At the tip of a faucet's spout, a bought insert mixes air into the water. It needs a holder that unscrews for cleaning. Heights are measured down from the sealing shoulder inside the spout.

- Spout: mouth at 6 mm; 15/16-27 female thread (23.8 mm, 0.941 mm pitch) from 6 up to 3.3 mm; a plain 24.2 mm relief above that.
- Insert: body 19.9 mm across and 7.5 mm long, under a flange 20.9 mm across and 2.5 mm thick.
- On the flange lies a rubber washer, 20.8 mm across and 2 mm thick. It seals against the shoulder and should be squeezed by 15%.
- With the outlet blocked at 8.6 bar, the water pushes down with about 290 N.
- The lower end is in plain view beside chrome.
- One per faucet, 60,000 a year.

The washer must close before anything else touches. Squeezed to 1.7 mm above a 2.5 mm flange, it puts the insert's ledge 4.2 mm below the shoulder. The shell's top stops 0.5 mm short of the shoulder, so metal never takes up the squeeze.

I turn it from brass tube, 13 mm long, then polish and chrome it. The bore is 20.1 mm, opened to 21 mm above the ledge, which leaves 0.8 mm of wall at the top and 0.95 mm below the thread. The flange bears on about 0.4 mm all round: 290 / 26 = 11 MPa.

The male thread is 4 mm long, so it spans the spout's 2.7 mm of thread and runs on into the relief. The insert ends 1.8 mm inside the mouth, out of sight and out of harm. There are no wrench flats; it is tightened by hand.

The model, in OpenSCAD:

```openscad
/*
Aerator shell. Z runs up from its lower end, which sits 13.5 mm below the spout's sealing shoulder.

OUTLET_Z (the shoulder) and SHELL_Z (the shell's lower end) are heights above the rim of the faucet's base.
*/

$fn = 96;
eps = 0.01;

OUTLET = [23.8, 0.941]; // 15/16-27, the regular male aerator thread
OUTLET_Z = 41;
SHELL_Z = 27.5;
SHELL_D = 22;
SHELL_THREAD = [7, 11];
SHELL_H = 13;
SHELL_TOP_D = 22.6;
SHELL_BORE = 20.1;
LEDGE_D = 21;
GASKET_T = 2;
GASKET_SQUEEZE = 0.3;
FLANGE_T = 2.5;
LEDGE_Z = OUTLET_Z - GASKET_T + GASKET_SQUEEZE - FLANGE_T - SHELL_Z;

function shell_outline() =
    let (
        low = SHELL_THREAD[0],
        high = SHELL_THREAD[1],
        thread = OUTLET[0] / 2,
        shell = SHELL_D / 2,
        top = SHELL_TOP_D / 2
    )
    [
        [shell - 0.4, 0],
        [shell, 0.4],
        [shell, low - 0.4],
        [thread, low + 0.5],
        [thread, high - 0.6],
        [top, high],
        [top, SHELL_H]
    ];

module shell() {
    difference() {
        rotate_extrude()
            polygon(concat([[0, 0]], shell_outline(), [[0, SHELL_H]]));

        translate([0, 0, -eps])
            cylinder(d = SHELL_BORE, h = SHELL_H + 2 * eps);
        translate([0, 0, LEDGE_Z])
            cylinder(d = LEDGE_D, h = SHELL_H - LEDGE_Z + eps);
    }
}

shell();
```
